Behind this cover lie a robot's electronics, of which computer and router give off 19 W; it is opened for service, and people brush past it. Positions are (y,z) in mm from the floor on the centreline: the body is 360 wide and open from z 105 to a roof at 357.5, whose lip hangs down to 351, 4 mm behind the body's rear face, and M4 nuts wait in that face at (±168,130) and (±168,335). A switch with a 40 mm thread mounts at (45,324), a fixed hose coupling 22 mm across pokes through at (115,212), below the opening two charging contacts at y ±19 stand 7.5 mm out behind the body's rear face, backed by ribs that reach up to z 104, filter mats of 146 x 50 stick on inside at z 155 and 270, the air carries disinfectant fog, and the maker builds 1,000 a year but can't tumble parts over 300 mm.

It stays a flat sheet, 354 x 250.5 mm, laser cut from 1.5 mm DC01 and powder coated white. Its top edge sits 4.5 mm up behind the roof's lip, so drips fall outside it.

To open it, one undoes four screws, swings the panel's foot 9 mm out, past the charging contacts, lowers the panel 8 mm and draws it away. Lowered straight, it would land on the contacts' ribs after 1 mm. The hose coupling stays put meanwhile, so its window is a slot of 28 x 36. That leaves at least 3 mm above and below the 22 mm coupling in both positions.

Two fields of eight slots, 60 x 4 each, lie over the filter mats. They open about 38 cm², and the 115 mm between them lets warm air rise out at the top.

The panel is too long for the tumbler. The mill therefore breaks the edges that a hand meets by 0.3 mm: the rim on both faces, and the slots and the coupling's window outside.

The part in FreeCAD (millimetres):

```python
"""Rear panel. The edges that a hand meets are broken: the rim on both faces, the vents and the drain's window outside."""

import FreeCAD as App
import Part
from FreeCAD import Vector

SIDES = (-1, 1)
SKIN = 1.5
WIDE = {4: 5.2, 5: 6.4}  # where a screw meets a weldment
HALF_W = 180
SKIRT_Z = 105
STEP_Z = 359
REAR_SCREWS = [(s * 168, z) for s in SIDES for z in (130, 335)]  # y, z
POWER_AT, SWITCH_D = (45, 324), 40  # y, z
VENT_Z = (155, 270)
VENT_PITCH = 10
RIB_Y = 76
CATCH_W = 78
CATCH_H = 98
CATCH_Z = 285
CATCH_Y = RIB_Y + CATCH_W / 2
CATCH_UNDER = CATCH_Z - CATCH_H / 2
OUTLET_H = 8
COUPLING_DROP = 16


def holes(points, d, span=(-1, SKIN + 1)):
    return [Part.makeCylinder(d / 2, span[1] - span[0], Vector(x, y, span[0])) for x, y in points]


def windows(points, w, h, span=(-1, SKIN + 1)):
    """Slots with full round ends, along the longer of w and h."""
    r = min(w, h) / 2
    a = max(w, h) / 2 - r
    z = span[0]
    wire = Part.Wire([
        Part.LineSegment(Vector(-a, -r, z), Vector(a, -r, z)).toShape(),
        Part.Arc(Vector(a, -r, z), Vector(a + r, 0, z), Vector(a, r, z)).toShape(),
        Part.LineSegment(Vector(a, r, z), Vector(-a, r, z)).toShape(),
        Part.Arc(Vector(-a, r, z), Vector(-a - r, 0, z), Vector(-a, -r, z)).toShape(),
    ])
    slot = Part.Face(wire).extrude(Vector(0, 0, span[1] - span[0]))
    if h > w:
        slot.rotate(Vector(0, 0, 0), Vector(0, 0, 1), 90)
    return [slot.translated(Vector(x, y, 0)) for x, y in points]


PANEL_TOP = STEP_Z - 2 * SKIN - 0.5  # under the top cover's lip
COUPLING_Z, PANEL_DROP = CATCH_UNDER - OUTLET_H - COUPLING_DROP, 8  # the panel drops out from under the lip
VENT_SLOT, VENT_ROWS, VENT_X, EDGE_BREAK = (60, 4), 4, 35, 0.3
VENTS = [(s * VENT_X, z + VENT_PITCH * (k - (VENT_ROWS - 1) / 2)) for s in SIDES for z in VENT_Z for k in range(VENT_ROWS)]


def panel_blank():
    """Flat; x is the robot's y, y its z."""
    panel = Part.makeBox(2 * (HALF_W - 3), PANEL_TOP - SKIRT_Z, SKIN, Vector(-(HALF_W - 3), SKIRT_Z, 0))
    panel = panel.makeFillet(3, [e for e in panel.Edges if e.BoundBox.ZLength > SKIN / 2])
    cuts = holes(REAR_SCREWS, WIDE[4])
    cuts += holes([POWER_AT], SWITCH_D + 0.3)
    cuts += windows([(CATCH_Y, COUPLING_Z + PANEL_DROP / 2)], 28, 28 + PANEL_DROP)  # drain coupling
    cuts += windows(VENTS, *VENT_SLOT)
    return panel.cut(cuts).Solids[0]


panel = panel_blank()
inside, *_, outside = sorted(panel.Faces, key=lambda f: f.CenterOfMass.z)
rims = [inside.OuterWire, *(wire for wire in outside.Wires if any(isinstance(e.Curve, Part.Line) for e in wire.Edges))]
panel = panel.makeChamfer(EDGE_BREAK, [edge for wire in rims for edge in wire.Edges])

result = panel
Part.show(result)
```
